At each shoulder of the robot an upright shaft comes out of a greased worm gearbox and carries the arm. We need the lid that shuts this gearbox and holds the shaft's upper bearing.

Heights are from the housing's top face, on the shaft's axis.
- The housing is 82 mm wide, with a 66 mm bore and four M3 threads on a 73 mm circle.
- The bearing is a sealed 6005-2RS (25 x 47 x 12). It lies from −12 to 0 and must not creep upward.
- The arm's post comes down to the inner ring with a 36 mm boss. Within 50 mm of the axis, everything else on the post sweeps round at 4 mm and higher.

The load on the arm pushes the bearing sideways with up to 2.5 kN, and the shaft has to stay square to the worm inside. The robot hangs from a power line by its arms, so the shaft also pulls the bearing up, with at most 0.8 kN (the robot's 410 N and 400 N on its deck). Rain falls on top. Ten a year.

With 2.5 kN sideways, the screws should not locate anything. A spigot of 65.96 mm fits the housing's bore and passes the load straight into it. Inside the spigot sits the bearing, at full width, with some 9 mm of metal round it.

Spigot and bearing seat are turned in one chucking, so they run true to each other and the shaft stays square. The seat is 0.01 mm tighter than usual, so that the outer ring does not creep in the aluminium.

Above the ring a lip closes in to 40 mm. It stands 0.1 mm over the ring to stop it from rising, and passes the post's boss with 2 mm all round. It also hands the shaft's upward pull of 0.8 kN to the four screws. That is 200 N each, or 40 MPa in an M3, which is little.

The flange is 81 mm wide and 3 mm thick, which leaves 1 mm under the turning post. For the same reason its four M3 screws are countersunk. The material is 6061; the screw holes are drilled on the mill.

The bare lid would not keep the rain out. Water would seep in under the flange and gather round the boss, up to 3 mm deep on the bearing's seal. So flange and screws are bedded in sealant, and the 2 mm gap round the boss is packed with water-resistant grease, flush with the flange, before the post goes on. The grease is renewed at each service, with a blunt 0.8 mm needle through the 1 mm under the post.

CAD program (CadQuery, mm):

```python
"""Yaw cover."""

import cadquery as cq

CLEAR = {3: 3.4, 4: 4.5, 5: 5.5, 6: 6.6, 8: 9}
LEAD_IN, RUN, FLOAT = 0.5, 0.04, 0.1  # chamfer of seats and shaft ends; running clearance; end play
BEARINGS = {  # bore, inner ring, seal, outside, width
    "708": (8, 12.5, 19, 22, 7), "6000": (10, 15.1, 22.6, 26, 8), "6001": (12, 17.1, 24.5, 28, 8),
    "6003": (17, 22.8, 31, 35, 10), "6005": (25, 32, 42, 47, 12), "6805": (25, 28.8, 34.2, 37, 7), "6904": (20, 25.6, 33.2, 37, 9),
}
COVER_PRESS = 0.01  # the bearing's seat is M7
CAVITY_D = 66
COVER_D, COVER_T, COVER_CIRCLE = 81, 3, 73


def sunk(body, m):
    """A clearance hole for an ISO 10642 countersunk head."""
    return body.cskHole(CLEAR[m], 2 * 1.12 * m, 90)


bearing = "6005"
lip = 40  # the gap round the post's boss is packed with grease; flange and screws are bedded in sealant

outside, width = BEARINGS[bearing][3] - COVER_PRESS, BEARINGS[bearing][4]
spigot = (CAVITY_D - RUN) / 2
cover = (
    cq.Workplane("XZ")
    .polyline([
        (lip / 2, FLOAT),
        (outside / 2, FLOAT),
        (outside / 2, -width + LEAD_IN),
        (outside / 2 + LEAD_IN, -width),
        (spigot - LEAD_IN, -width),
        (spigot, -width + LEAD_IN),
        (spigot, 0),
        (COVER_D / 2, 0),
        (COVER_D / 2, COVER_T - 0.3),
        (COVER_D / 2 - 0.3, COVER_T),
        (lip / 2 + 0.3, COVER_T),
        (lip / 2, COVER_T - 0.3),
    ])
    .close()
    .revolve(360, (0, 0), (0, 1))
)
# chamfers are square to the profile, so the flange's top stays flat for the screws
cover = sunk(
    cover.faces(">Z").workplane(origin=(0, 0, COVER_T)).polarArray(COVER_CIRCLE / 2, 45, 360, 4),
    3,
)

result = cover
```
